- An electrical case of 25 to 28 kg hangs from two wall anchors; this part joins one anchor to the case. Two per case, 6,000 a year.
- Datum: the case's top edge at the rear, on this part's centre line.
- Anchor: 6 mm shank, head up to 12 mm across. The case is lifted over the head and then lowered.
- The anchor's head must stay clear of the case's back.
- Case back: a flat panel with two 4 mm pegs, 0.7 mm high, 80 and 220 mm below the datum.
- The load must reach the case's floor, whose 2 mm rear wall stands behind the panel from 283 to 300 mm below the datum.
- The case must hang plumb. Its centre of mass lies about 68 mm in front of the wall.
- One anchor may have to take the whole weight, 275 N.
- Above the case 90 mm are free.
- Dry indoor air.

One strap runs the whole way from the anchor to the floor of the case, so the thin back panel doesn't have to carry the weight. It is 25 mm wide and ends 295 mm below the top, where it overlaps the floor's rear wall by 12 mm. As it lies between case and wall over nearly the full height, the case also hangs plumb.

The keyhole is 13 mm wide below, for the anchor's head, and 7 mm above, for its shank. Its lowest edge is 6 mm above the case, which keeps the head clear.

Beside the keyhole 12 x 3 = 36 mm² remain. The whole weight pulls there with 275 / 36 = 8 MPa. The forward lean adds more: 275 x 68 / 320 = 58 N, bending the strap at the keyhole, 15 mm below the anchor, by 58 x 15 / 19.5 = 45 MPa. In 1.2 mm sheet that would be 280 MPa, so I take 3 mm S355.

It is laser-cut flat. Two 4.2 mm holes fit the panel's pegs for welding, and it is coated with the body.

The part in CadQuery (millimetres):

```python
"""Hanging lug. A strap down the back, which also keeps the case plumb; the keyhole passes the head of a 6 mm wall anchor. Origin: level with the case's top."""

import cadquery as cq

HEIGHT = 300
FOOT_H = 4
TOP = FOOT_H + HEIGHT
MID_Z = FOOT_H + HEIGHT / 2
LUG_W = 25
LUG_T = 3
LUG_RISE = 37.5
LUG_R = 5
LUG_LAP = 295  # down over the rear wall of the case's floor
KEYHOLE_D, KEYHOLE_Z, KEYHOLE_NECK_D, KEYHOLE_NECK_Z = 13, 12.5, 7, 24.5
PEG_HOLE = 4.2
PEG_PITCH = 140

big, small = KEYHOLE_D / 2, KEYHOLE_NECK_D / 2
lean = (big - small) / (KEYHOLE_NECK_Z - KEYHOLE_Z)
flank = [(r * (1 - lean**2) ** 0.5, z + r * lean) for r, z in ((big, KEYHOLE_Z), (small, KEYHOLE_NECK_Z))]
(big_x, big_z), (small_x, small_z) = flank

strap = (
    cq.Workplane("XY")
    .center(0, (LUG_RISE - LUG_LAP) / 2)
    .rect(LUG_W, LUG_RISE + LUG_LAP)
    .extrude(LUG_T)
    .edges("|Z")
    .fillet(LUG_R)
)
keyhole = (
    cq.Workplane("XY")
    .moveTo(big_x, big_z)
    .lineTo(small_x, small_z)
    .threePointArc((0, KEYHOLE_NECK_Z + small), (-small_x, small_z))
    .lineTo(-big_x, big_z)
    .threePointArc((0, KEYHOLE_Z - big), (big_x, big_z))
    .close()
    .extrude(LUG_T)
)
pegs = (
    cq.Workplane("XY")
    .pushPoints([(0, MID_Z - TOP - PEG_PITCH / 2), (0, MID_Z - TOP + PEG_PITCH / 2)])
    .circle(PEG_HOLE / 2)
    .extrude(LUG_T)
)

result = strap.cut(keyhole).cut(pegs)
```
